Service staff correct a pipette's volume with a small screwdriver, through a 4 mm hole in the front of the grip. Please design the plug that closes this hole in daily use.

The grip's wall is 1.5 mm thick there. Measured from its outer face, which is slightly curved, the frame's tube lies 2.9 to 3.0 mm deep. The tube has a slot behind the hole, 6 mm wide and 2.6 mm high, centred on it.

Fingers rest on this area, so nothing may stand proud, and a fingertip mustn't push the plug inside. It has to come out and go back repeatedly. The grip is wiped with 70% ethanol and sterilised in steam at 121 °C with the plug in place. We need 5,000 a year.

The plug must seal, snap in and come out again undamaged, so it is rubber. Silicone stands the steam and the ethanol. It is pressed in a mould that parts on the bead.

The body is 4.2 mm across in the 4 mm hole, so it is squeezed 0.1 mm all round and keeps wiping liquid out. Behind the 1.5 mm wall a bead widens to 4.8 mm and holds the plug in. A hollow from the inner end leaves a 1.2 mm face and gives the bead room to fold inward as it passes the hole.

The plug is 2.9 mm long, so its outer face lies flush to about 0.1 mm while its inner end rests on the frame. That end is 3.8 mm across and the slot only 2.6 mm high, so it bears above and below the slot and a finger can't push it through.

The part in CadQuery (millimetres):

```python
"""Calibration plug. It lies flush in the front shell, with its bead behind the wall and its end on the frame."""

import cadquery as cq

WALL = 1.5
PLAY = 0.1
TUBE_R = 8.6
PORT_D = 4
PORT_FACE = 11.5


def revolved(*points):
    """A solid about Z from its half section (radius, height)."""
    return cq.Workplane("XZ").polyline(points).close().revolve(360, (0, 0), (0, 1))


r, length = PORT_D / 2 + PLAY, PORT_FACE - TUBE_R

result = revolved((0, 0), (r, 0), (r, -WALL), (r + 0.3, -WALL - 0.1), (r + 0.3, -WALL - 0.4), (r - 0.2, -length),
                  (r - 1.1, -length), (r - 1.2, -1.2), (0, -1.2))
```
